The rear wall of a washing tank holds back the bath and carries every ultrasonic emitter. Twelve a year.

Datum: wet face, at floor level, mid-length.

- The tank is 2800 mm long and 1623 mm deep inside. The floor lies under the wall; the end walls, 3 mm thick, butt against its wet face.
- Four outside stiffeners, 50 mm high, are centred at 290, 590, 1020 and 1595 mm.
- At the top, lids overlap the tank's edge by 60 mm and need 8 mm of play; beyond that the rim needs 8 mm to join. The end walls' edges stand 44 mm outward, and the corners must be closed.
- Emitters pass M24 threads through the wall, sealed by 50 mm flanges inside. Six are at 52.5 mm height, x = ±200, ±550, ±1030. Twelve are at 760 and 1410 mm, x = ±230, ±690, ±1150.
- Fenders and heater rests stand on the wet face.

Alkaline detergent to 70 °C, filled to the brim. Limit: 140 MPa.

With four stiffeners behind it, the wall only has to span the strips between them. The worst is 380 mm high, from 615 to 995 mm, with 9.9 kPa at its lower edge and 6.2 kPa at its upper. In 3 mm sheet that gives about 67 MPa, half the limit.

The top is folded outward into a 76 mm lip: 60 mm under the lids, 8 mm of play and 8 mm for the rim. It also stiffens the edge. The lip runs on to 2888 mm, past the 2806 mm wall, so its ears close the corners beside the end walls' 44 mm lips.

Eighteen 27 mm holes pass the M24 threads with 3 mm to spare, which takes up the errors of a welded tank; the 50 mm flanges still cover them. With all emitters on this wall, their nuts can be reached from one side and the floor needs no holes for them.

Stainless 304 suits warm alkaline water. Laser cutting places all the holes in one setting, and one fold makes the lip, with no tooling for twelve a year.

CAD program (build123d, mm):

```python
"""Tank rear wall."""

from build123d import *

TANK_L = 2800
TANK_H = 1623
TANK_SHEET = 3
WALL_X = TANK_L / 2 + TANK_SHEET
LEDGE = 76
END_LEDGE = 44
EMITTER_H = 75
WALL_EMITTERS, WALL_EMITTER_PITCH, WALL_EMITTER_Z = 6, 460, 1010
FLOOR_EMITTER_X = (-1030, -550, -200, 200, 550, 1030)
SKID = (30, 15, 3)
STUB_X = -400
STUD_X = 250
STUB_HOLE = 27
CUT = Mode.SUBTRACT
FRONT = Plane.XZ  # x across, y up, normal toward the viewer


def spaced(count, pitch, middle=0):
    return [middle + (k - (count - 1) / 2) * pitch for k in range(count)]


def about(size, middle=0):
    return middle - size / 2, middle + size / 2


def block(x, y, z, mode=Mode.ADD):
    """A box between two values on each axis."""
    with Locations(tuple(sum(span) / 2 for span in (x, y, z))):
        Box(*(abs(b - a) for a, b in (x, y, z)), mode=mode)


def rounds(d, start, end, at=((0, 0),), plane=Plane.XY, mode=Mode.ADD):
    """Cylinders square to a plane."""
    with BuildSketch(plane.offset(start)) as circles:
        with Locations(*at):
            Circle(d / 2)
    extrude(circles.sketch, end - start, dir=plane.z_dir, mode=mode)


def holes(d, start, end, at=((0, 0),), plane=Plane.XY):
    if at:
        rounds(d, start, end, at, plane, CUT)


def folded(points, sheet, start, end, plane):
    """Folded sheet: it lies left of the line through the points, and each inside radius is one thickness."""
    line = [Vector(*p) for p in points]
    ways = [(b - a).normalized() for a, b in zip(line, line[1:])]
    lefts = [Vector(-w.Y, w.X) for w in (ways[0], *ways, ways[-1])]
    other = [p + (a + b) * (sheet / (1 + a.dot(b))) for p, a, b in zip(line, lefts, lefts[1:])]
    with BuildSketch(plane.offset(start)) as section:
        Polygon(*[(p.X, p.Y) for p in line + other[::-1]], align=None)
        for k in range(1, len(line) - 1):
            outside, inside = (line[k], other[k]) if ways[k - 1].cross(ways[k]).Z > 0 else (other[k], line[k])
            fillet(section.vertices().sort_by_distance(inside)[0], sheet)
            fillet(section.vertices().sort_by_distance(outside)[0], 2 * sheet)
    extrude(section.sketch, end - start, dir=plane.z_dir)


WALL_EMITTER_X = spaced(WALL_EMITTERS, WALL_EMITTER_PITCH)
NECKS = [(x, SKID[1] + EMITTER_H / 2) for x in FLOOR_EMITTER_X]
STUBS, STUDS = ([(x, WALL_EMITTER_Z - along) for x in WALL_EMITTER_X] for along in (STUB_X, STUD_X))
PORTS = NECKS + STUBS + STUDS


def tank_wall(length, lip_length, ledge):
    """A wall along x with its wet face at y = 0 and its lip folded out toward -y; the lip's ears close the corners."""
    folded([(0, 0), (0, TANK_H), (-ledge, TANK_H)], TANK_SHEET, *about(length), Plane.YZ)
    block(about(lip_length), (-ledge, -3 * TANK_SHEET), (TANK_H - TANK_SHEET, TANK_H))


with BuildPart() as part:
    tank_wall(2 * WALL_X, TANK_L + 2 * END_LEDGE, LEDGE)
    holes(STUB_HOLE, 0, TANK_SHEET, PORTS, FRONT)

result = part.part
```
